The cast elbow housing of a robot has a core opening in its top that must be closed against dust and dropped screws.

Take the middle of the opening's rear edge as datum, x forward. The opening is 132 mm wide up to x 122, then narrows to 90 mm at x 144, its front edge. The flat face round it is 200 mm wide up to x 124 and narrows to 124 mm at x 162. A wall rises across the rear at x −31. Along both sides ribs rise 92 mm from the middle, back from x 69.

M6 threads, 14 mm deep, stand at (−8, ±74), (114, ±75) and (153, ±35).

There is no pressure and no grease behind it. Someone may lean on it during service. 150 a year.

A flat face and no pressure call for a flat plate. It is laser-cut from 3 mm DC01 sheet, which is stiff enough for a hand over a 132 mm opening, and painted.

The outline follows the opening and laps it by 16 mm at the rear, sides and front. That is enough to hold the six screws. At 164 mm wide it stays 10 mm inside the ribs, and its rear edge stops 15 mm short of the wall, so it drops in and lifts out without catching.

The front corners are cut off at a slant, as the casting's are, so nothing overhangs.

The holes are 6.6 mm for M6 screws. All corners are rounded to 6 mm, which the laser does at no extra cost and which is kinder to hands and paint.

The part in build123d (millimetres):

```python
"""Tower cover.

x is measured from the elbow's axis: the middle of the opening's rear edge is at x = 176, y = 0. z = 0 is the casting's flat face.
"""

from build123d import *

CUT = Mode.SUBTRACT


def both_sides(half):
    """An outline that is symmetric about its first axis, from the half with positive second coordinates."""
    return half + [(u, -v, *r) for u, v, *r in reversed(half) if v]


ELBOW_OFFSET = 250
CLEARANCE = {3: 3.4, 4: 4.5, 5: 5.5, 6: 6.6, 8: 9, 10: 11, 12: 13.5, 16: 17.5}
SHEET = 2
PLATE = 3
TOWER_COVER = both_sides([(ELBOW_OFFSET + 86, 56, 6), (ELBOW_OFFSET + 60, 82, 6), (160, 82, 6)])
TOWER_HOLES = [(x, j * y, 0) for x, y in ((168, 74), (290, 75), (329, 35)) for j in (1, -1)]


def outline(points):
    """A sketch through (u, v) points; a third number rounds that corner."""
    with BuildSketch() as sketch:
        Polygon(*[p[:2] for p in points], align=None)
        for u, v, *radius in points:
            if radius and radius[0]:
                fillet(sketch.vertices().sort_by_distance((u, v, 0))[0], radius[0])
    return sketch.sketch


def discs(d, centres):
    with BuildSketch() as sketch:
        with Locations(*centres):
            Circle(d / 2)
    return sketch.sketch


def panel(plane, points, holes=(), thickness=SHEET):
    """A flat of sheet on a plane; holes are (diameter or outline, centres)."""
    extrude(plane * outline(points), thickness, dir=plane.z_dir)
    for size, centres in holes:
        for sketch in [Pos(*c) * outline(size) for c in centres] if isinstance(size, list) else [discs(size, centres)]:
            extrude(plane * sketch, thickness, dir=plane.z_dir, mode=CUT)


with BuildPart() as cover:
    panel(Plane.XY, TOWER_COVER, [(CLEARANCE[6], [p[:2] for p in TOWER_HOLES])], PLATE)

result = cover.part
```
